Close the left flank of a turning turret and give its radio gear a wall to hang on.

Datum: the turret's axis and the underside of its floor plate, x to the rear, z up. The folded hood, 1.52 mm thick and bent to an inside radius of 4 mm, has its inner face through (100, 0), (100, 153), (-92, 153), (-128, 66) and (-128, 0). Its cut edge butts against this part and should be hidden.

Threads behind the wall:
- M4 in the floor's edge at x = -108, -30 and 80, z = 6.35;
- M4 tie rods at (88, 140) and (-116, 58).

Outside hang:
- an aerial bracket, M4 at (8, 38) and (30, 38);
- a transceiver, 34 x 112 mm, centred at (80, 76), M3 at z = 32 and 120. Its sockets face inward within a 16 mm circle.

Together these weigh about 0.35 kg. Rain; 60 a year.

The flank is flat and every fastener passes straight through it, so one laser-cut sheet does the job without a bend. I use 5052 for its resistance to weather, 1.9 mm thick and painted.

The outline follows the hood's outer face, not its inner one: 231 mm long and 154.5 mm high. It thus covers the hood's cut edge and ends flush with it. The upper corners are rounded by 5.5 mm, like the outside of the folded hood.

Three screws hold the lower edge to the floor plate. The two tie rods hold the upper rear corner and the front, where the sheet would otherwise drum.

Bracket and transceiver are screwed on from inside, so their holes are plain clearance holes. An 18 mm hole lets the transceiver's sockets through. The transceiver covers it completely, so the hole needs no gland. But rain creeps between dry faces, so transceiver and bracket are bedded on sealant, with a ring round the 18 mm hole and round each of their four screw holes, and the hood's cut edge on a bead of the same. The five screws that go in from outside get a dab under their heads.

CAD program (CadQuery, mm):

```python
"""Turret left side."""

import cadquery as cq

CLEARANCE = {2: 2.4, 3: 3.4, 4: 4.5, 5: 5.5, 6: 6.6, 8: 9}  # ISO 273, medium
FLOOR_T = 12.7
FLOOR_X = (-128, 100)
FLOOR_SCREWS = (-108, -30, 80)
HOOD_T, HOOD_BEND, SHEET_T = 1.52, 4, 1.9
HOOD_LINE = [(FLOOR_X[1], 0), (FLOOR_X[1], 153), (-92, 153), (FLOOR_X[0], 66), (FLOOR_X[0], 0)]
TIE_RODS = [(88, 140), (-116, 58)]
MAST_Z = 44
MAST_BRACKET_SCREWS = (8, 30)
TRANSMITTER, TRANSMITTER_AT = (34, 112, 9), (80, 76)


def both(size, about=0):
    return about - size, about + size


def turret_side():
    """The blank, laid flat: x is the turret's x, y is the turret's z, and z = 0 is the inner face."""
    (rear, _), (_, top), (brow, _), (front, chin), _ = HOOD_LINE
    t, r = HOOD_T, HOOD_BEND + HOOD_T
    return (
        cq.Workplane("XY")
        .polyline([(rear + t, 0), (rear + t, top + t), (brow - 1, top + t), (front - t, chin + 0.3), (front - t, 0)])
        .close()
        .extrude(SHEET_T)
        .edges("|Z and (not <Y)")
        .fillet(r)
        .faces(">Z")
        .workplane(origin=(0, 0, SHEET_T))
        .pushPoints(TIE_RODS + [(x, FLOOR_T / 2) for x in FLOOR_SCREWS])
        .hole(CLEARANCE[4])
    )


def transmitter_screws():
    return [(TRANSMITTER_AT[0], z) for z in both(TRANSMITTER[1] / 2 - 12, TRANSMITTER_AT[1])]


def make_turret_left_side():
    return (
        turret_side()
        .faces(">Z")
        .workplane(origin=(0, 0, SHEET_T))
        .pushPoints([(x, MAST_Z - 6) for x in MAST_BRACKET_SCREWS])
        .hole(CLEARANCE[4])
        .pushPoints(transmitter_screws())
        .hole(CLEARANCE[3])
        .pushPoints([TRANSMITTER_AT])
        .hole(18)  # round the sockets on the transmitter's back, which covers it
    )


result = make_turret_left_side()
```
